- Rear end of a small servo motor: holds the rear bearing, houses the angle sensor's board and lets the leads out.
- Datum: rear face of the motor frame, whose bore is 71.9 mm. The frame is 83 mm square, its corners notched 14 mm so that the motor's four flange screws can be reached from behind.
- Bearing 28 × 8, lying 3 to 11 mm in front of the datum, with a wave washer 1.5 mm high behind it.
- Four M4 clamping screws arrive from the front at (23.5, 36) and its quarter turns.
- The shaft's magnet ends 4.5 mm behind the datum. The board, 38 mm across, must sit 2.5 mm beyond it, on two M2.5 screws 32 mm apart; its sensor chip faces the magnet.
- Lid: 72 mm across, 1.5 mm thick, four M2.5 on a 65 mm circle.
- Cable outlet on one side: two M3, 20 mm apart, 5.5 mm behind the datum.
- An earth screw, M4. Outdoors. 300 a year.

Bearing, magnet and board must share one axis, so one piece locates all three. It is milled from 6061-T6 and tumbled before painting. Paint is kept off the joint face, spigot, bearing seat and threads, and off the floor under the earth lead's terminal, which needs bare metal.

A 71.8 mm spigot centres it in the frame. A 36 mm hub reaches forward round the bearing, whose seat is 28.015 mm, so the outer ring can slide under the wave washer's load. A 22 mm hole through the middle leaves room for magnet and chip.

Behind the datum the cap is 16 mm thick. A chamber 58 mm across has its floor 7 mm behind the datum, which sets the board's distance from the magnet directly, without spacers. The lid lies in a recess 1.5 mm deep, flush with the end.

One 7 mm hole brings the phase leads through the floor, and another leads them out sideways to the cable outlet. A 4 mm hole serves the winding's temperature switch.

The part in FreeCAD (millimetres):

```python
"""Feed rear cap. Z points forward along the shaft from the motor's front mounting face; the datum, the frame's rear face, is at Z = -97."""

import math
import FreeCAD as App
import Part
from FreeCAD import Vector


def polar(radius, angle, centre=(0, 0)):
    return centre[0] + radius * math.cos(math.radians(angle)), centre[1] + radius * math.sin(math.radians(angle))


def circle_of(radius, count, first=0, centre=(0, 0)):
    return [polar(radius, first + 360 * k / count, centre) for k in range(count)]


def pinwheel(across, up):
    return [(across, up), (-up, across), (-across, -up), (up, -across)]


SEAT_PLAY = 0.015  # H7 seats: the outer rings stand still, and slide in cold
SHRINK_FIT = 0.1  # the stator is shrunk into the heated frame, and stays tight to 138 C
PILOT_PLAY = 0.1
EDGE = 0.5
PITCH = {2.5: 0.45, 3: 0.5, 4: 0.7, 5: 0.8, 6: 1, 8: 1.25, 10: 1.5, 12: 1.75}
B6001 = (12, 28, 8)
FEED_WAVE = (23, 27.5, 0.4, 1.5)
SENSOR_HOLE_D = 4
FEED_SIZE = 83
FEED_EAR = 27.5
FEED_NOTCH = 4.5
FEED_EDGE = 2.5
FEED_FRAME_END = -97
FEED_END = -113
FEED_TIES = pinwheel(23.5, 36)
FEED_STATOR = (43, 72, 48)
FEED_SPIGOT = 3
FEED_BEARINGS = (-20, -94)
FEED_HUB_D = 36
CHAMBER_D, BOARD_SEAT, CHIP_ROOM_D = 58, -104, 22
BOARD_D = 38
BOARD_SCREWS = circle_of(16, 2, 90)
LID_RECESS_D = 72.6
LID_THICK = 1.5
LID_SCREWS = circle_of(32.5, 4, 45)
PHASE_HOLE, WIRE_HOLE_D = (23.5, 0), 7
FEED_SWITCH_ANGLE = 45
FEED_SENSOR_HOLE = polar(25.5, FEED_SWITCH_ANGLE)
FEED_EARTH = polar((BOARD_D + CHAMBER_D) / 4, -50)
OUTLET_AT = -102.5
OUTLET_SPAN = 20
OUTLET_HOLE_AT = -106.5


def seat_d(bearing):
    return bearing[1] + SEAT_PLAY


def bore(part, centres, d, start, end, lead_in=False, on=App.Placement(), edge=EDGE):
    """Holes square to a plane, from one station to another, with a chamfer at the mouth if wanted."""
    way = on.Rotation.multVec(Vector(0, 0, math.copysign(1, end - start)))
    for x, y in centres:
        mouth = on.multVec(Vector(x, y, start))
        part = part.cut(Part.makeCylinder(d / 2, abs(end - start), mouth, way))
        if lead_in:
            part = part.cut(Part.makeCone(d / 2 + edge, d / 2, edge, mouth, way))
    return part


def tapped(part, centres, d, start, depth, on=App.Placement()):
    """Blind threads of a signed depth, drilled two pitches deeper."""
    part = bore(part, centres, d, start, start + depth, on=on)
    return bore(part, centres, d - PITCH[d], start, start + depth + math.copysign(2 * PITCH[d], depth), on=on)


def disc(d, start, end):
    return Part.makeCylinder(d / 2, abs(end - start), Vector(0, 0, min(start, end)))


def spigot(d, foot, top):
    """A centring register with its lead-in."""
    way = Vector(0, 0, math.copysign(1, top - foot))
    height = abs(top - foot) - EDGE
    base = Vector(0, 0, foot)
    body = Part.makeCylinder(d / 2, height, base, way)
    return body.fuse(Part.makeCone(d / 2, d / 2 - EDGE, EDGE, base + way * height, way))


FEED_REAR_FLOOR = FEED_BEARINGS[1] - FEED_WAVE[3]


def frame_prism(size, ear, notch, edge, start, end):
    """A square motor section with its corners notched for the flange screws."""
    height = end - start
    wide = Part.makeBox(size, 2 * ear, height, Vector(-size / 2, -ear, start))
    tall = Part.makeBox(2 * ear, size, height, Vector(-ear, -size / 2, start))
    body = wide.fuse(tall).removeSplitter()

    def upright(shape, inward):
        found = []
        for e in shape.Edges:
            c = e.CenterOfMass
            inner = max(abs(c.x), abs(c.y)) < ear + 0.01
            if abs(c.z - (start + end) / 2) < 0.001 and inner == inward:
                found.append(e)
        return found

    body = body.makeFillet(edge, upright(body, False))
    # The inward corners are the upright edges at (+-ear, +-ear)
    return body.makeFillet(notch, upright(body, True))


FAR_SIDE = App.Placement(Vector(0, 0, 0), App.Rotation(Vector(1, 0, 1), 180))  # local x along Z, normal +X
AXIS = [(0, 0)]
FEED_BORE = FEED_STATOR[1] - SHRINK_FIT
PLATE_TAP, EARTH_TAP = 6, 7
FEED_REAR_HUB = FEED_BEARINGS[1] + B6001[2]
LID_SEAT, CAP_TIE_TAP, SMALL_TAP = FEED_END + LID_THICK, 9, 5.5
OUTLET_SCREWS = [(OUTLET_AT, side * OUTLET_SPAN / 2) for side in (1, -1)]

cap = frame_prism(FEED_SIZE, FEED_EAR, FEED_NOTCH, FEED_EDGE, FEED_END, FEED_FRAME_END)
# Spigot, hub, encoder chamber and holes
cap = cap.fuse(spigot(FEED_BORE - PILOT_PLAY, FEED_FRAME_END, FEED_FRAME_END + FEED_SPIGOT))
cap = cap.fuse(disc(FEED_HUB_D, FEED_FRAME_END, FEED_REAR_HUB)).removeSplitter()
cap = bore(cap, AXIS, seat_d(B6001), FEED_REAR_HUB, FEED_REAR_FLOOR, True)
cap = bore(cap, AXIS, CHIP_ROOM_D, FEED_END, FEED_REAR_HUB)
cap = bore(cap, AXIS, CHAMBER_D, FEED_END, BOARD_SEAT)
cap = bore(cap, AXIS, LID_RECESS_D, FEED_END, LID_SEAT)
cap = bore(cap, [PHASE_HOLE], WIRE_HOLE_D, BOARD_SEAT, FEED_FRAME_END + FEED_SPIGOT)
cap = bore(cap, [FEED_SENSOR_HOLE], SENSOR_HOLE_D, BOARD_SEAT, FEED_FRAME_END + FEED_SPIGOT)
cap = bore(cap, [(OUTLET_HOLE_AT, 0)], WIRE_HOLE_D, FEED_SIZE / 2, PHASE_HOLE[0], on=FAR_SIDE)
cap = tapped(cap, OUTLET_SCREWS, 3, FEED_SIZE / 2, -PLATE_TAP, on=FAR_SIDE)
cap = tapped(cap, FEED_TIES, 4, FEED_FRAME_END, -CAP_TIE_TAP)
cap = tapped(cap, LID_SCREWS, 2.5, LID_SEAT, SMALL_TAP)
cap = tapped(cap, BOARD_SCREWS, 2.5, BOARD_SEAT, SMALL_TAP)
cap = tapped(cap, [FEED_EARTH], 4, BOARD_SEAT, EARTH_TAP)

result = cap.removeSplitter()
Part.show(result)
```
